- Two identical plates form the yoke that anchors a breaker's closing toggle. A latch holds the left one; released, both swing 41.7° and the toggle folds.
- Datum: camshaft axis; angles from straight back, upward positive, yoke reset.
- Pivot: Ø35.94 journal, 6.5 mm long.
- Anchor pin: Ø11.98 ends, radius 72.6, -23.7°.
- Latch roller: Ø8 stud, radius 55, 195°.
- Spring post: M8 screws, radius 72, 68°.
- Switch pin: Ø6, radius 76, 59°.
- Fixed Ø14 rod: radius 72, 90°. It must stop the yoke 1° past reset.
- Tripped, the left plate lands on a Ø25 buffer, top 12.3 above and 70.6 behind the axis; it may sink 4° further. The buffer's lug lies 2.7 to 12.7 below the axis, from 60.6 back.
- Load: 2.5 kN at the anchor, 49° off the line to the hub.
- 1200 a year, indoors.

Each plate is laser cut from 6 mm S355, which fits the 6.5 mm journal, and zinc plated. Bore and pin holes are finished in one set-up, so both plates line up on their common pins. One outline serves both sides; the right plate simply leaves its roller and switch holes empty.

The limb to the anchor is 24 mm wide and set low, so that it passes under the buffer's lug. If one plate took the whole load, 40° off this limb, 1.6 kN would act across it, 48 mm from the hub: 1600 × 48 / 576 = 133 MPa in bending.

An arc-shaped slot, 17 mm wide, runs over the fixed Ø14 rod with 1.5 mm to spare on each side. Its end is the reset stop, so no separate stop is needed. The rim round the slot is 30 mm wide, which leaves 6.5 mm on each side. The rim's rounded heel lands on the buffer.

CAD program (OpenSCAD, mm):

```openscad
// Yoke plate.
// Anchors the guide links. When the trip latch lets it swing, the toggle collapses wherever the cam stands.

$fn = 180;

function polar(r, degrees, about = [0, 0]) = about + r * [cos(degrees), sin(degrees)];

function heading(p, q) = atan2(q[1] - p[1], q[0] - p[0]);

// The point r from p and s from q, left of the line from p to q.
function meet(p, r, q, s) =
    let (d = norm(q - p))
    polar(r, heading(p, q) + acos((r * r + d * d - s * s) / (2 * r * d)), p);

function arc(r, start, end, about = [0, 0], steps = 60) =
    [for (i = [0 : steps]) polar(r, start + (end - start) * i / steps, about)];

TIGHT = 0.02;  // a dowel's hole is reamed so much under
JACK = [150, 205];
JACK_SWING = 42;
LEVER_R = 55;
PIN_D = 12;
DRIVE_ANGLE = 180 - JACK_SWING / 2;
DRIVE_PIN = polar(LEVER_R, DRIVE_ANGLE, JACK);
CAM = [105, 378];
CAM_TOP = 58;
ROLLER_D = 26;
MAIN_LINK = 124;
GUIDE_LINK = 92;
KNEE_REST = 40;
KNEE_OUT = CAM_TOP + ROLLER_D / 2 + 0.05;
KNEE = meet(DRIVE_PIN, MAIN_LINK, CAM, KNEE_OUT);  // collapsed
KNEE_RESET = meet(DRIVE_PIN, MAIN_LINK, CAM, KNEE_REST);
KNEE_CLOSED = meet(polar(LEVER_R, DRIVE_ANGLE + JACK_SWING, JACK), MAIN_LINK, CAM, KNEE_OUT);
YOKE_SWING = heading(CAM, KNEE_CLOSED) - heading(CAM, KNEE);
YOKE_ANCHOR = meet(KNEE_RESET, GUIDE_LINK, KNEE_CLOSED, GUIDE_LINK) - CAM;  // places on the yoke are as it stands when reset
YOKE_T = 6;
YOKE_BORE = 36;
YOKE_STOP_R = 72;
LATCH_R = 55;
YOKE_POST = polar(YOKE_STOP_R, 68);
YOKE_ROLLER = polar(LATCH_R, 195);
YOKE_STRIKER = polar(76, 59);
// it resets 1 degree past the latch, and may sink 4 into its buffer
YOKE_OVER = 1;
YOKE_UNDER = 4;
YOKE_HEEL = 64;
YOKE_RIM = 30;
TIE_D = 14;
TIE_ROOM = 1.5;

// A lever from a boss of radius r at p to one of radius s at q.
module arm(p, r, q, s) {
    hull() {
        translate(p) circle(r);
        translate(q) circle(s);
    }
}

// A round-ended arc about the origin.
module bow(r, start, end, width) {
    polygon([
        each arc(r + width / 2, start, end),
        each arc(width / 2, end, end + 180, polar(r, end)),
        each arc(r - width / 2, end, start),
        each arc(width / 2, start + 180, start + 360, polar(r, start))
    ]);
}

module hole(at, d) {
    translate(at) circle(d = d);
}

// Rounds the inside corners of an outline.
module blend(r) {
    offset(r = -r) offset(delta = r) children();
}

module yoke_plate() {
    end = 90 + YOKE_SWING + YOKE_UNDER;
    linear_extrude(YOKE_T)
        difference() {
            blend(4) {
                arm(polar(12, -115), 12, YOKE_ANCHOR, 12);  // passes under the buffer's lug
                arm([0, 0], 26, YOKE_ROLLER, 10);
                polygon([[0, 0], for (a = [62, 90, end]) polar(YOKE_STOP_R, a)]);
                bow(YOKE_STOP_R, YOKE_HEEL, end, YOKE_RIM);
            }
            bow(YOKE_STOP_R, 90 - YOKE_OVER + (TIE_ROOM - 0.05) / YOKE_STOP_R * 180 / PI, end, TIE_D + 2 * TIE_ROOM);
            hole([0, 0], YOKE_BORE);
            hole(YOKE_ANCHOR, PIN_D);
            hole(YOKE_ROLLER, 8);
            hole(YOKE_POST, 8.2);
            hole(YOKE_STRIKER, 6 - TIGHT);
        }
}

yoke_plate();
```
